On each side of a sun tracker an arm reaches forward from the elevation axis and holds one end of the cross rod that carries the shading ball, outdoors all year; that makes 600 arms a year. Measured from the axis, the arm rests on a flat seat 15 mm wide and 7.5 mm below it, from 50 mm behind to 68 mm ahead, where M6 screws come up at 38 mm ahead and behind, and the 8 mm rod lies 470 mm ahead at axis height, with an M4 thread in its end and 2 mm of its length to be held in the arm. The rod end weighs about 2 N, but if the ball catches on something the drive pushes there with 38 N, and one part should serve both sides.

A straight 15 mm square bar of 6061 fits the seat's width and puts its centre line on the axis, so the arm is sawn to 530 mm and drilled.

The worst section is at the front screw, where the hole leaves 9 mm of width. There 38 N × 432 mm = 16.4 N m on 9 × 15²/6 = 338 mm³ gives 49 MPa, well inside what 6061-T6 takes. Under its own weight and the rod's, the tip sags about 0.2 mm, which hardly moves a shadow.

The two M6 threads go right through, so the bar can be turned over for the other side. At the tip an 8.1 mm seat, 2 mm deep, locates the rod, and a 4.5 mm hole takes the M4 screw from outside. The bar is painted black, so that it throws no glare at the instruments.

CAD program (CadQuery, mm):

```python
"""Drive arm. Runs from the elevation axis toward -y; turned over, it is the left one."""

import cadquery as cq

CLEAR = {2: 2.4, 2.5: 2.9, 3: 3.4, 4: 4.5, 5: 5.5, 6: 6.6, 8: 9, 10: 11}
LINK_L = 470
BAR = 15
ARM_NOSE = 10
ARM_TAIL = 50
ARM_SCREWS_Y = (-38, 38)
ROD_D = 8
ROD_SEAT = 2

arm = (
    cq.Workplane("XY")
    .box(BAR, ARM_TAIL + LINK_L + ARM_NOSE, BAR)
    .translate((0, (ARM_TAIL - LINK_L - ARM_NOSE) / 2, 0))
    .copyWorkplane(cq.Workplane("XY", origin=(0, 0, BAR / 2)))
    .pushPoints([(0, y) for y in ARM_SCREWS_Y])
    .hole(6, BAR)
    .copyWorkplane(cq.Workplane("ZY", origin=(-BAR / 2, -LINK_L, 0)))
    .cboreHole(CLEAR[4], ROD_D + 0.1, ROD_SEAT, BAR)
)

result = arm
```
